Inside the reservoir of a shock absorber, oil above and nitrogen below must be kept apart by a part that floats between them. Heights are from the can's lower end.

The bore is 34 mm, and parallel only from 13.5 to 55.5 mm. The upper fitting ends at 60 mm, the lower cap at 9 mm. From the cap a boss for the gas valve rises to 21 mm: 20 mm across up to 12.4 mm, then 13 mm.

The part's lower end rests at 34.5 mm. Each full stroke pushes it down 11 mm, and hot oil about 5 mm more. It must seal at either end stop, move easily, and not tilt. The gas is at 10 bar, and space for it is scarce. At filling, air has to be let out through the part, and it must be set to its height from below. 1,500 a year.

I turn it from 6061-T6 bar as an upturned cup, 33.6 mm across and 20 mm high. The length keeps it from tilting. The hollow, 27 mm wide and 15 mm deep, adds 8.6 cm³ of gas space and swallows the valve boss at the bottom stop, with 3 mm between boss and crown.

A PTFE band near the lower end guides it, and an O-ring with 2 mm cord seals it. The ring sits 14 mm up: at the top stop it is at 54 mm and at the bottom stop at 23 mm, so it never leaves the parallel bore. Its groove gives 20% squeeze and leaves 1.9 mm of wall to the hollow.

An M4 hole through the 5 mm crown lets the air out. It also takes a rod for setting the height, then a screw with a small O-ring in a 6.4 mm seat. The screw's head still clears the boss by 0.8 mm.

The model, in FreeCAD:

```python
"""Separator, crown up. Z = 0 is its own lower end, which rests 34.5 mm above the can's."""

import FreeCAD as App
import Part
from FreeCAD import Vector

SLIP = 0.2
EDGE = 0.5
SQUEEZE = 0.8
GLAND = 1.4
BIG_CORD = 2
BAND_T = 0.8
BLEED_D = 4
BLEED_SEAT = (6.4, 0.8)
CAN_BORE = 34
FLOAT_H = 20
FLOAT_CUP = 27
FLOAT_CROWN = 5
FLOAT_BAND_Z = 4.5
FLOAT_BAND_W = 5
FLOAT_RING_Z = 14


def groove(d, root, z, width):
    base = Vector(0, 0, z - width / 2)
    return Part.makeCylinder(d / 2, width, base).cut(Part.makeCylinder(root / 2, width, base))


def gland(d, cord, z, squeeze=SQUEEZE):
    """Groove for an O-ring that seals in a bore of d."""
    return groove(d, d - 2 * squeeze * cord, z, GLAND * cord)


separator = Part.makeCylinder(CAN_BORE / 2 - SLIP, FLOAT_H)
rims = [e for e in separator.Edges if isinstance(e.Curve, Part.Circle)]
separator = separator.makeChamfer(EDGE, rims)

separator = separator.cut(Part.makeCylinder(BLEED_D / 2, FLOAT_H))
separator = separator.cut(Part.makeCylinder(BLEED_SEAT[0] / 2, FLOAT_H - FLOAT_CROWN + BLEED_SEAT[1]))
separator = separator.cut(Part.makeCylinder(FLOAT_CUP / 2, FLOAT_H - FLOAT_CROWN))
separator = separator.cut(groove(CAN_BORE, CAN_BORE - 2 * BAND_T, FLOAT_BAND_Z, FLOAT_BAND_W + SLIP))
separator = separator.cut(gland(CAN_BORE, BIG_CORD, FLOAT_RING_Z))

result = separator
Part.show(result)
```
